Two bearings carry the rocking shaft that closes a circuit breaker, and they must also locate it endways. Each sits in a steel block 15 wide with a bore of 25; the shaft's journal, of soft steel, is 19.94 in diameter, and its shoulder, 30 across, stands 3.5 from the block's inner face. The shaft rocks 12° and back at each operation, loads a bearing with at most 2.8 kN, and may stand still for months between operations with no one to oil it. The yearly need is 1,200.

Slow rocking through 12° under load, after long rests, suits a plain bronze bush better than rolling elements. I turn it from phosphor bronze. This bronze prefers a hard journal and steady oil, but here the journal slides only 2.1 one way and 2.1 back at each operation, or 42 m in 10,000 operations, so that even soft steel wears little. Bore and journal must be greased at assembly, as nobody will do it later.

The body is 25.05 in diameter, so it presses into the 25 bore and needs no other fixing; a 0.5 chamfer leads it in. Pressing closes the bore by about 0.04. It is therefore turned to 20.04 and ends at 20, which leaves the journal 0.06 of play without reaming in place.

A flange 3 thick faces the shaft's shoulder and leaves a gap of 0.5. At 30 across it matches the shoulder, so almost the whole ring bears.

The flange stands outside the block, so its bore is not squeezed and stays near 20.04. I therefore count only the 15 within the block: 2.8 kN over 20 x 15 is 9.3 MPa, light for this bronze.

The part in CadQuery (millimetres):

```python
"""Closing shaft bush."""

import cadquery as cq

FORCED = 0.05
CLOSE_IN = 0.04  # by so much a bush's bore shrinks as it is pressed in
BEARING_T = 15
JOURNAL_D = 20
CLOSING_BUSH_D = 25

bore = JOURNAL_D + CLOSE_IN
outside = CLOSING_BUSH_D
long = BEARING_T
tight = FORCED

r = (outside + tight) / 2
result = (
    cq.Workplane("XZ")
    .polyline(
        [
            (bore / 2, -long),
            (r - 0.5, -long),
            (r, 0.5 - long),
            (r, 0),
            (outside / 2 + 2.5, 0),
            (outside / 2 + 2.5, 3),
            (bore / 2, 3),
        ]
    )
    .close()
    .revolve(360, (0, 0, 0), (0, 1, 0))
)
```
